- Carries the right arm of a toy boxing robot in its shoulder.
- Datum: centre of the shoulder joint; x outward along the shoulder barrel, y forward.
- The barrel parts into a front and a back half. It is 47.4 mm across inside, with a groove 4.2 mm wide centred at x = −13.7, between two lips that are 43 mm across inside. Ribs behind the groove end at about y = −4.6 and may stop rotation.
- The arm swings 64° about a 3 mm steel pin that leans 25° outward from square to the barrel. Its tongue is 10 mm thick. A tie rod inside the tongue turns on a parallel pin 7 mm ahead. Both pins are 16.3 mm long, with 5 mm heads below and a 3.09 mm knurl under the head.
- A dome, 43.2 mm across inside, covers the joint. In the arm's own plane its two seats lie 10 mm out and 14.6 mm behind the pin, 9 mm to each side of that plane, with holes for 2.2 mm screws.
- Pull on the arm: up to 20 N.
- 100,000 a year.

The groove invites a plate that is simply dropped in and trapped. Mine is a disc of 47 mm with one side cut flat at y = −4.5. The flat meets the ribs, so the yoke can't turn in the barrel.

From the plate two cheeks reach out at the arm's 25° slope. At the arm's pin they stand about 10.7 mm apart, which leaves the tongue about 0.3 mm a side, and are about 2.8 mm thick. A 20 N pull, shared by two cheeks, presses the 3 mm pin with 10/(3 × 2.8) = 1.2 MPa. ABS carries that easily, and it is moulded in one piece.

Both pin holes are 3.04 mm. The knurl bites in the near cheek, and the plain end slips into the far one. A wider channel past the plate lets the pins' heads through from below.

Two bosses end at 14.5 mm behind the pin, just in front of the dome's seats, and take its screws.

The mould opens along y; one slide carries the cores for both pins, which lie across the pull.

CAD program (CadQuery, mm):

```python
"""Right yoke."""

import math
import cadquery as cq

THIN = 1.6  # the dome's seats, under the screws' heads
DRAFT = 0.7  # ribs, bosses and bores
SCREWS = {2.6: (2.0, 2.9, 5.4, 5.6), 2.2: (1.7, 2.4, 4.6, 4.7)}
ARM_SLOPE = 25
DOME_R = 23.5
SLOT_HALF = 5.3
DOME_SCREWS, DOME_SEAT = [(10, 9), (10, -9)], -16.2
YOKE_DISC, YOKE_BACK, YOKE_END = (-15.5, -11.9), -4.5, DOME_SEAT + THIN + 0.1
YOKE_HALF = 8
PIN_D = 3
PIN_HEAD = (5, 1)
TIE_OFFSET = 7


def tan(degrees):
    return math.tan(math.radians(degrees))


def pilot(mouth, depth, size=2.6):
    """The hole for a thread-forming screw, with its lead-in."""
    r = SCREWS[size][0] / 2 + 0.04
    return (
        cq.Workplane("XY", origin=mouth)
        .polyline([(0, -0.1), (r + 0.4, -0.1), (r, 0.3), (r - depth * tan(0.55), depth), (0, depth)])
        .close()
        .revolve(360, (0, 0), (0, 1))
    )


def yoke_pin_cores():
    """The pins' holes, and a way past the plate for their heads."""
    pins = cq.Workplane("XY", origin=(0, 0, -50)).pushPoints([(0, 0), (0, TIE_OFFSET)])
    return pins.circle(PIN_D / 2 + 0.02).extrude(60).union(
        cq.Workplane("XY", origin=(0, 0, -50))
        .pushPoints([(0, 0), (0, TIE_OFFSET)])
        .circle((PIN_HEAD[0] + 0.6) / 2)
        .extrude(38)
    )


def make_yoke():
    """Two cheeks on a D-shaped plate that sits in the barrel's groove; drawn in the arm's plane."""
    end = YOKE_END
    u = DOME_SCREWS[0][0]

    x0, x1 = YOKE_DISC[0] + 0.1, YOKE_DISC[1] - 0.1
    grow = (DOME_R + 1 - YOKE_BACK) * tan(0.55)
    plate = (
        cq.Workplane("XY")
        .polyline([(x0 - grow, YOKE_BACK), (x1 + grow, YOKE_BACK), (x1, DOME_R + 1), (x0, DOME_R + 1)])
        .close()
        .extrude(30, both=True)
        .intersect(cq.Workplane("YZ", origin=(-20, 0, 0)).circle(DOME_R).extrude(20))
        .rotate((0, 0, 0), (0, 1, 0), -ARM_SLOPE)
    )

    plan = [
        (-26, YOKE_BACK),
        (u - 4.5, YOKE_BACK),
        (u - 2.5, end),
        (u + 2.5, end),
        (u + 3.5, -2),
        (5, TIE_OFFSET + 4),
        (-26, TIE_OFFSET + 3.4),
    ]
    outside = (
        cq.Workplane("XY")
        .box(40 - (YOKE_DISC[0] + 1.2), 60, 80, centered=(False, True, True))
        .translate((YOKE_DISC[0] + 1.2, 0, 0))
        .rotate((0, 0, 0), (0, 1, 0), -ARM_SLOPE)
    )
    z0, z1 = SLOT_HALF + 0.15, YOKE_HALF
    grow = 28 * tan(0.55)
    side = (
        cq.Workplane("YZ")
        .polyline([(-16, z0 - grow), (12, z0), (12, z1), (-16, z1 + grow)])
        .close()
        .extrude(30, both=True)
    )
    cheeks = (
        cq.Workplane("XY")
        .polyline(plan)
        .close()
        .extrude(10, both=True)
        .edges(cq.selectors.NearestToPointSelector((u + 3.5, -2, 0)))
        .fillet(5)
        .edges(cq.selectors.NearestToPointSelector((5, TIE_OFFSET + 4, 0)))
        .fillet(4)
        .intersect(side.union(side.mirror("XY")))
        .intersect(outside)
    )
    yoke = plate.union(cheeks)

    r, length = (SCREWS[2.2][2] - 0.2) / 2, -3 - end
    for x, z in DOME_SCREWS:
        boss = (
            cq.Workplane("XY", origin=(x, end, z))
            .polyline([(0, 0), (r + length * tan(DRAFT), 0), (r, length), (0, length)])
            .close()
            .revolve(360, (0, 0), (0, 1))
        )
        yoke = yoke.union(boss)
    for x, z in DOME_SCREWS:
        yoke = yoke.cut(pilot((x, end, z), 10, 2.2))

    return yoke.cut(yoke_pin_cores())


result = make_yoke()
```
